- Blanking plate beside the upper of two controllers in a wafer dryer's cabinet. It screens the cables behind from hands that reach in at the front.
- Datum: middle of the controller's front panel (283 × 100 mm, leaning back 30°). Directions run along that panel.
- It is carried by the rack's side, a 10 mm PP plate whose outer face lies 141.5 mm from the middle. The side's front edge, on which the panel is seated, lies 2 mm behind the datum and ends 54 mm above it.
- The frame's uprights have their inner faces 196 mm from the middle. The finished rack slides in between them from the front.
- Load: a hand's push, assumed as 50 N at the free edge.
- Dry, indoors.
- 300 a year: one on each side of 150 machines.

The plate has to fill most of a 54.5 mm gap and still let the rack slide past the uprights. It is 40 mm wide, which leaves 14.5 mm to each upright.

It is 10 mm polypropylene, routed from plate, because the rack's side is polypropylene too and the two can be hot-gas welded. One long edge butts against the side's outer face, so the plate needs no holes or brackets.

At 112 mm it is longer than the 100 mm panel. It covers the panel's full height, reaches 10 mm below it and ends 2 mm short of the side's upper corner. Its front lies flush with the edge on which the panel is seated.

A 50 N push at the free edge bends the root with 50 × 40 / (112 × 10² / 6) = 1.1 MPa, which is little even for a plastic weld. The plate is symmetrical, so one piece serves left and right.

The model, in build123d:

```python
"""Rack wing.

The origin is the middle of the plate's back face: 161.5 mm to either side of the brief's datum, 4 mm below it and 12 mm behind it.
y runs up along the controller's panel, z out to the front.
"""

from build123d import *

UP = (Align.CENTER, Align.CENTER, Align.MIN)
PP = 10


def rect(x0, x1, y0, y1, r=0):
    return [(x0, y0, r), (x1, y0, r), (x1, y1, r), (x0, y1, r)]


def centred(size, r=0, at=(0, 0)):
    return rect(at[0] - size[0] / 2, at[0] + size[0] / 2, at[1] - size[1] / 2, at[1] + size[1] / 2, r)


def outline(corners):
    """A sketch through corners (x, y) or (x, y, radius)."""
    if sum(a[0] * b[1] - b[0] * a[1] for a, b in zip(corners, [*corners[1:], corners[0]])) < 0:
        corners = corners[::-1]
    with BuildSketch() as sketch:
        Polygon(*[c[:2] for c in corners], align=None)
        for x, y, r in [c for c in corners if len(c) > 2 and c[2]]:
            fillet(sketch.vertices().sort_by_distance((x, y, 0))[0], r)
    return sketch.sketch


def level(points, z):
    return [(x, y, z) for x, y in points]


def drill(places, d, depth, along=(0, 0, -1), mode=Mode.SUBTRACT):
    with Locations(*[Plane(p, z_dir=along).location for p in places]):
        Cylinder(d / 2, depth, align=UP, mode=mode)


def pad(corners, z0, z1, mode=Mode.ADD):
    extrude(Plane.XY.offset(z0) * outline(corners), amount=z1 - z0, mode=mode)


def plate(corners, t, *holes, windows=()):
    """A flat piece from z = 0 to t; holes are (diameter, places)."""
    with BuildPart() as piece:
        pad(corners, 0, t)
        if windows:
            extrude(Sketch([outline(window).face() for window in windows]), amount=t, mode=Mode.SUBTRACT)
        for d, places in holes:
            drill(level(places, t), d, t)
    return piece.part


result = plate(centred((40, 112)), PP)
```
